Please design the crosspiece that moves eight pipetting pistons together. The datum is the centre of the tool's top face, z up.

- Pistons: 2 mm diameter, at 9 mm pitch along y, centred, tops at z = -4. Seal drag is about 1 N each.
- Guides: two ground 4 mm steel pins at (6.5, 18) and (-6.5, -18). A return spring round each, 5.8 mm outside, pushes up from below; together they give 22 N at the top.
- Upper stop: the tool's lid, underside at z = -4, with an 8 mm central hole.
- Drive: a 5 mm rod, parked at z = 1, pushes down through that hole with up to 100 N. It has 25 mm of stroke. Nothing may rise above z = 0.
- Travel: 22 mm. After 18 mm the crosspiece must meet two ejector screw heads at (-6.5, 27) and (6.5, -27), tops at z = -29, and push them 4 mm.
- Room: a cavity 22 x 72 mm; fixed screw heads below reach z = -33.35.

Indoors, 15 to 30 °C; 300 a year.

The crosspiece must keep eight pistons parallel and turn one central push into piston and ejector travel.

It is milled from C360 brass, which cuts cleanly and slides well on ground steel pins. Piston and guide holes are made in one set-up, so their spacing does not depend on reclamping. One guide hole is round, 4.03 mm. The other is a slot along the line between the pins, so it stops rotation without fighting their spacing.

The ejector heads put the underside at z = -11, so the plate is 7 mm thick. At full stroke it clears the fixed screws by 0.35 mm. With 100 N shared by the ejector heads, bending at the inner piston holes is 50 x 22.5 / (18.6 x 7² / 6) = 7 MPa.

A 3.5 mm high button cuts the rod's stroke from 27 to 23.5 mm, within its 25. At 6.5 mm across, it fits between the middle pistons.

The pistons are bonded into 2.03 mm holes: 1 N over 44 mm² is only 0.02 MPa.

The part in build123d (millimetres):

```python
"""Yoke 8x20."""

from build123d import *

RIGHT = (1, 0, 0)
ON = (Align.CENTER, Align.CENTER, Align.MIN)
CUT = Mode.SUBTRACT
WELL_PITCH = 9
TOP_T = 4
CORE_W = 21.6
CORE_L = 71.6
YOKE_T = 7
BUTTON_H = 3.5
GUIDES = [(6.5, 18), (-6.5, -18)]
YOKE_Z = -TOP_T - YOKE_T
EIGHT = tuple(WELL_PITCH * (k - 3.5) for k in range(8))
SMALL = 2
BOND = 0.03


def rod(d, z0, z1, points=((0, 0),), mode=Mode.ADD):
    with Locations(*[(x, y, z0) for x, y in points]):
        Cylinder(d / 2, z1 - z0, align=ON, mode=mode)


channels = EIGHT
piston = SMALL

with BuildPart() as yoke:
    with BuildSketch(Plane.XY.offset(YOKE_Z)):
        RectangleRounded(CORE_W - 1, CORE_L - 1, 2)
    extrude(amount=YOKE_T)
    rod(piston + BOND, YOKE_Z, -TOP_T, [(0, y) for y in channels], CUT)  # the pistons are bonded in, flush with its top
    rod(6.5, -TOP_T, BUTTON_H - TOP_T)  # the ram's rod pushes here
    rod(4.03, YOKE_Z, -TOP_T, GUIDES[:1], CUT)  # the first pin guides
    with BuildSketch(Plane.XY.offset(YOKE_Z)):
        with Locations(GUIDES[1]):
            SlotCenterToCenter(0.6, 4.05, rotation=Vector(GUIDES[0]).get_angle(Vector(RIGHT)))  # the second only keeps it from turning
    extrude(amount=YOKE_T, mode=CUT)

result = yoke.part
```
